- Closes the rear of a robot's elbow housing, behind which lie a belt drive's motor and cable plugs. Positions are sideways from the centre plane, then up from the elbow's axis.
- The flat rear face is about 174 mm wide and runs from 80 to 202 mm up, with a rounded top. The opening in it runs on below: to 74 mm up over a round hub, and to 54 mm beside the hub, between −75 and −27. Lugs with M4 threads stand at (−52, 176), (52, 176) and (72, 104).
- The motor's encoder, 52 mm across, sticks out at (−48, 123). It moves 2 mm either way when the belt is tightened.
- The side wall at −86 has a notch, 84 to 152 mm up and 67 mm deep from the rear face. Its lower part, under the motor, needs guarding.
- Two leads, 7 and 4 mm, pass out to a motor below. They must stay connected when the cover comes off.
- No load but knocks. 400 a year.

This is a flat closure with one side to guard, so it is one piece of 2 mm DC01, laser cut, bent once and zinc plated. It needs no tooling of its own.

The plate is 166 mm wide and 141 mm high, tongue included, with 62 mm radii at the top to follow the housing. A 57 mm hole leaves 2.7 mm round the encoder, enough for its 2 mm of travel. The leads go through a split rubber grommet in a 20 mm hole; 2 mm sheet is what that grommet's groove takes. A 9 mm slot runs from the hole to the lower edge, so the cover slides off the leads without unplugging them.

On the notch side a flap, 25 mm high, bends forward and reaches 56 mm along the housing. It guards the opening under the motor and leaves the upper part open. Three M4 screws hold the cover.

The cover's lower edge follows the opening. A straight edge at 84 would leave a 10 mm gap over the hub, and one up to 30 mm high beside it, which lets fingers in. So the edge goes down to 77 over the hub, and a tongue beside the hub reaches down to 58; about 3 mm stays open along the hub and the housing's wall. Below 80, where the flat face ends, the plate stays inside the opening, clear of the housing's rim.

The model, in FreeCAD:

```python
"""Elbow cover, drawn flat: x is sideways (y in the elbow), y is up from the elbow's axis (z in the elbow), and z looks to the rear from the housing's rear face."""

import math

import FreeCAD as App
import Part
from FreeCAD import Vector

ELBOW_UP = 115
M4_CLEAR = 4.5
COVER_LOW, COVER_TOP, COVER_SIDES, COVER_CORNER = 84, 199, (-82, 84), 62  # rear cover
COVER_HUB_LOW = 77  # its lower edge over the hub
COVER_SKIRT = [(-77, 90), (-68, 78), (-60, 70), (-50, 64), (-30, 57), (-30, 69), (-22, COVER_HUB_LOW), (65, COVER_HUB_LOW), (72, 90)]  # closes the opening over the hub, and beside it with a tongue
COVER_LUGS = ((-52, 176), (52, 176), (72, 104))
SHEET_T = 2
BEND_R = 2
GROMMET_AT, GROMMET_SLOT = (0, 103), 9  # for the J3 leads; the slot lets the cover come off them
FLAP_LOW, FLAP_TOP, FLAP_L = 87, 112, 54  # the cover's flap in the notch
ENCODER_HOLE = 57  # the J4 motor's encoder stands out of the cover, with room to slide
J4_MOTOR_OUT, J4_MOTOR_RISE = 48.3, 10  # between the J4 pulleys, and degrees above level


def round_holes(places, d):
    return [Part.makeCylinder(d / 2, SHEET_T + 2, Vector(x, y, -1)) for x, y in places]


rise = math.radians(J4_MOTOR_RISE)
J4_MOTOR_AT = (-J4_MOTOR_OUT * math.cos(rise), ELBOW_UP + J4_MOTOR_OUT * math.sin(rise))  # y and z in the elbow


def upright_edges(shape):
    return [e for e in shape.Edges if e.BoundBox.ZLength > SHEET_T / 2]


def elbow_cover_back():
    """The cover's back, in the elbow's y and z."""
    back = Part.makeBox(COVER_SIDES[1] - COVER_SIDES[0], COVER_TOP - COVER_LOW, SHEET_T, Vector(COVER_SIDES[0], COVER_LOW, 0))
    back = back.makeFillet(COVER_CORNER, [e for e in upright_edges(back) if e.CenterOfMass.y > COVER_TOP - 1])
    back = back.makeFillet(2, [e for e in upright_edges(back) if e.CenterOfMass.y < COVER_LOW + 1])
    # stays inside the opening, as the housing's rim stands out below the flat face
    points = [Vector(x, y, 0) for x, y in COVER_SKIRT]
    skirt = Part.Face(Part.makePolygon(points + points[:1])).extrude(Vector(0, 0, SHEET_T))
    skirt = skirt.makeFillet(2, upright_edges(skirt))
    back = back.fuse(skirt).removeSplitter()
    holes = round_holes(COVER_LUGS, M4_CLEAR)
    holes += round_holes([GROMMET_AT], RUBBER_GROMMET_HOLE)
    holes.append(Part.makeBox(GROMMET_SLOT, GROMMET_AT[1] - COVER_HUB_LOW, SHEET_T + 2,
                              Vector(GROMMET_AT[0] - GROMMET_SLOT / 2, COVER_HUB_LOW, -1)))
    holes += round_holes([J4_MOTOR_AT], ENCODER_HOLE)
    for hole in holes:
        back = back.cut(hole)
    return back


RUBBER_GROMMET_HOLE = 20  # hole in the panel

edge, outer = COVER_SIDES[0], BEND_R + SHEET_T


def flap_point(x, z):
    return Vector(x, FLAP_TOP, z)


def bend_arc(r):
    """A quarter turn from the cover's back down to the flap."""
    s = r * math.sqrt(0.5)
    return Part.Arc(flap_point(edge, r - BEND_R), flap_point(edge - s, s - BEND_R), flap_point(edge - r, -BEND_R)).toShape()


# the flap guards the notch under the J4 motor
flap_end = -BEND_R - FLAP_L
profile = Part.Wire([
    bend_arc(outer),
    Part.LineSegment(flap_point(edge - outer, -BEND_R), flap_point(edge - outer, flap_end)).toShape(),
    Part.LineSegment(flap_point(edge - outer, flap_end), flap_point(edge - BEND_R, flap_end)).toShape(),
    Part.LineSegment(flap_point(edge - BEND_R, flap_end), flap_point(edge - BEND_R, -BEND_R)).toShape(),
    bend_arc(BEND_R),
    Part.LineSegment(flap_point(edge, 0), flap_point(edge, SHEET_T)).toShape(),
])
flap = Part.Face(profile).extrude(Vector(0, FLAP_LOW - FLAP_TOP, 0))
cover = elbow_cover_back().fuse(flap).removeSplitter()

result = cover
Part.show(result)
```
